- Closes the top of a driverless vehicle's chassis, and carries two laser scanners and the brackets that hold the outer covers. 200 a year.
- Datum: the vehicle's middle, x across, y along. All sizes in mm.
- It lies on two steel beams, 46 wide, centred at x ±107. They have M6 threads at y ±340 and M10 at y ±90 and ±270. The M10 bolts also clamp 25 mm posts with 13 mm bores on top, with up to 27 kN each.
- The covers' inside is 712 x 962, with corners cut about 52 at 45°. Their top lips pass over, undersides 3 above the beams, with an inside bend radius of 6.5.
- Scanner heads, 62 in diameter, come up at (-298, -416) and (298, 416). Each scanner hangs from two M4 screws, 28 apart, 62 from its axis toward the middle.
- Cover brackets: M5 threads needed at (±260.5, ±160) and (±160, ±385.5), with no access from below.
- A motor with its plugs, 60 x 78, drops through at x 0, y -225 to -147. Cables rise at x -240 to -205, y 115 to 228.
- Indoors, dry.

The plate is mostly a lid with many fixings, so it is one flat laser-cut sheet of 3 mm aluminium 5052, powder coated. It weighs about 4.3 kg; steel would weigh nearly 13. Under a post the ring between 13 and 25 mm has 358 mm², so 27 kN gives 75 MPa, well below the sheet's yield of about 190.

The outline is 697 x 947. Its edge stands 9 inside the covers' outer faces, just clear of their bends, while the lips rest on its top. The scanner holes are 68, leaving 3 round each head and about 9 of metal to the cut corner.

One window of 140 x 690 passes the motor and takes away metal that nothing rests on. It stays 14 inside the beams, so they support the plate along their full width. A second, 80 x 200, passes the cables. The eight M5 threads are clinch nuts in 6.4 holes, because no spanner reaches below.

The model, in CadQuery:

```python
"""Top plate."""

import math
import cadquery as cq

BASE_W, BASE_L, CORNER = 715, 965, 52
TOP_LIP = 80
ANGLE_SCREWS = (160, 17)
TOP_T = 3
TOP_INSET = 9
SPINE_X = 130
CAP_W = 46
BOLT_X = SPINE_X - CAP_W / 2
FRAME_BOLTS = [(x, y) for y in (-270, -90, 90, 270) for x in (-BOLT_X, BOLT_X)]
TOP_SCREWS = [(x, y) for y in (-340, 340) for x in (-BOLT_X, BOLT_X)]
SCANNER_X = 298
SCANNER_Y = 416
SCANNER_D = 62
SCANNER_W = 80
CLEAR = {3: 3.4, 4: 4.5, 5: 5.5, 6: 6.6, 8: 9, 10: 11}
CLINCH = {3: (4.2, 6.3, 1.5), 4: (5.4, 7.9, 2), 5: (6.4, 8.7, 2)}  # self-clinching nuts: hole, body, height


def two(x, y=0):
    return [(-x, y), (x, y)]


def window(w, h, r, spot):
    return cq.Sketch().push([spot]).rect(w, h).reset().vertices().fillet(r)


def mirrored(points):
    return [*points, *[(-x, y) for x, y in points[::-1]]]


def base_plan(inset):
    x, y, cut = BASE_W / 2 - inset, BASE_L / 2 - inset, CORNER - inset * (2 - math.sqrt(2))
    return mirrored([(x - cut, -y), (x, cut - y), (x, y - cut), (x - cut, y)])


def place(x, y, angle=0):
    return cq.Location((x, y, 0), (0, 0, 1), angle)


def both_ends(loc):
    return [loc, place(0, 0, 180) * loc]


def plan_spots(places, spots):
    """Where spots of the places' own planes lie, seen from above."""
    return [(p * place(*s)).toTuple()[0][:2] for p in places for s in spots]


SCANNERS = both_ends(place(-SCANNER_X, -SCANNER_Y, -45))
SCANNER_SCREWS = two(14, SCANNER_W / 2 + 22)
SIDE_HEEL, END_HEEL = place(TOP_LIP - BASE_W / 2, 0, -90), place(0, TOP_LIP - BASE_L / 2)  # where a cover meets its angle
COVER_ANGLES = [p for heel in (SIDE_HEEL, END_HEEL) for p in both_ends(heel)]

plate = (
    cq.Workplane("XY")
    .polyline(base_plan(TOP_INSET))
    .close()
    .extrude(TOP_T)
    .edges("|Z")
    .fillet(6)
    .faces(">Z")
    .workplane(origin=(0, 0, 0))
    .placeSketch(
        window(140, 690, 30, (0, -20)),  # the lift motor passes here
        window(80, 200, 25, (-205, 210)),  # the cables pass here
    )
    .cutBlind(-TOP_T)
    .pushPoints(plan_spots(SCANNERS, [(0, 0)]))
    .hole(SCANNER_D + 6)
    .pushPoints(plan_spots(SCANNERS, SCANNER_SCREWS))
    .hole(CLEAR[4])
    .pushPoints(FRAME_BOLTS)
    .hole(CLEAR[10])
    .pushPoints(TOP_SCREWS)
    .hole(CLEAR[6])
    .pushPoints(plan_spots(COVER_ANGLES, two(*ANGLE_SCREWS)))
    .hole(CLINCH[5][0])
)

result = plate
```
